Each finger of a rover's gripper is a pair of 5 mm metal plates with 35.2 mm between them. This part fills the gap at the tip and backs two rubber pads.
- Datum: the nearer of two hardened 4 mm dowels that cross the gap; X runs toward the tip and Y away from the work. The farther dowel is at (22, -1).
- The plates' working edges run straight from (-4.2, -11.9) to (16.4, -4.4) and on to (35.5, -15.4). The pads, 20 mm long and 45 mm wide, are glued across plates and part together, so the surface must be continuous.
- Load: up to 125 N from the work on one finger.
- It is slid over the dowels before the second plate goes on.
- Sand, dust, sun.
- Two a year.

Without a filler the pads would sag between the plates. The load is small and the shape is a thick block with a shallow V, so PA12 sintered from powder suits two copies. Milled aluminium would weigh more than twice as much at the very end of an arm.

The block is 35 mm wide, which leaves 0.2 mm in the gap. Its working face follows the plates' edges, two flats of 22 mm that meet at 130°, so each 20 mm pad has a full bed.

The near dowel has a round 4.2 mm hole. The far one has a slot, 4.2 mm high and 4.8 mm long, so an error in the printed spacing doesn't stop assembly, while the jaw still can't turn. About 3 mm of nylon remains round the slot at its thinnest. Pressed on one dowel alone, 125 N over 4 x 35 mm is 0.9 MPa.

The model, in build123d:

```python
"""Finger jaw. Fills the finger's tip between its two plates, and backs the pads.

The origin is the finger's pivot, so the near dowel, the brief's datum, lies at (84, -4); X and Y run as in the brief.
"""

import math
from build123d import *

FINGER_PIVOT = (62, 22)  # as measured from the wrist's centre; in this program it is the origin
FINGER_L = 118
PAD_L = 20
PAD_T = 3
JAW_W = 35
JAW_TOE = 30
JAW_HEEL = 20
JAW_DOWELS = ((84, -4), (106, -5))
JAW_HOLE, JAW_SLOT = 4.2, 0.6  # the far hole is a slot, that much longer than wide
UP = (0, 0, 1)
BOTTOM = (Align.CENTER, Align.CENTER, Align.MIN)


def sin(a):
    return math.sin(math.radians(a))


def cos(a):
    return math.cos(math.radians(a))


def polar(r, a):
    return r * cos(a), r * sin(a)


def facing(at, way):
    """The place at a point whose Z looks that way."""
    return Plane(origin=at, z_dir=way).location


def rod(d, at, along, length, mode=Mode.ADD):
    with Locations(facing(at, along)):
        Cylinder(d / 2, length, align=BOTTOM, mode=mode)


def belt(*circles):
    """The face inside a band laid anticlockwise round (x, y, radius): no radius is a corner, a negative one a hollow."""
    circles = [(Vector(c[:2]), c[2] if len(c) > 2 else 0) for c in circles]
    pairs = list(zip(circles, circles[1:] + circles[:1]))
    normals = [math.degrees(math.atan2((b - a).Y, (b - a).X) - math.acos((ra - rb) / (b - a).length)) for (a, ra), (b, rb) in pairs]
    edges = []
    for ((a, ra), (b, rb)), come, go in zip(pairs, normals[-1:] + normals[:-1], normals):
        turn = (go - come) % 360 if ra > 0 else -((come - go) % 360)
        if ra and 0.01 < abs(turn) < 359.99:
            edges.append(Edge.make_three_point_arc(*(a + Vector(polar(ra, come + turn * k)) for k in (0, 0.5, 1))))
        edges.append(Edge.make_line(a + Vector(polar(ra, go)), b + Vector(polar(rb, go))))
    return Face(Wire(edges))


def plate(face, t, z=0, mode=Mode.ADD):
    extrude(Pos(0, 0, z) * face, t, dir=UP, mode=mode)


def cut_holes(d, places, t):
    """Round holes through a plate, cut with its outline."""
    for x, y in places:
        rod(d, (x, y, 0), UP, t, Mode.SUBTRACT)


TOE_SEAT = Vector(FINGER_L, -FINGER_PIVOT[1]) + Vector(polar(PAD_T, 90 - JAW_TOE))
VEE_SEAT = TOE_SEAT - Vector(polar(PAD_L + 2, -JAW_TOE))
HEEL_SEAT = VEE_SEAT - Vector(polar(PAD_L + 2, JAW_HEEL))
FINGER_TIP = [(v.X, v.Y) for v in (HEEL_SEAT, VEE_SEAT, TOE_SEAT)] + [(FINGER_L - 1, -13, 4), (96, -8, 14)]

with BuildPart() as p:
    plate(belt(*FINGER_TIP, (*JAW_DOWELS[0], 6)), JAW_W)
    near, (x, y) = JAW_DOWELS
    cut_holes(JAW_HOLE, [near], JAW_W)
    plate(belt((x - JAW_SLOT / 2, y, JAW_HOLE / 2), (x + JAW_SLOT / 2, y, JAW_HOLE / 2)), JAW_W, mode=Mode.SUBTRACT)

result = p.part
```
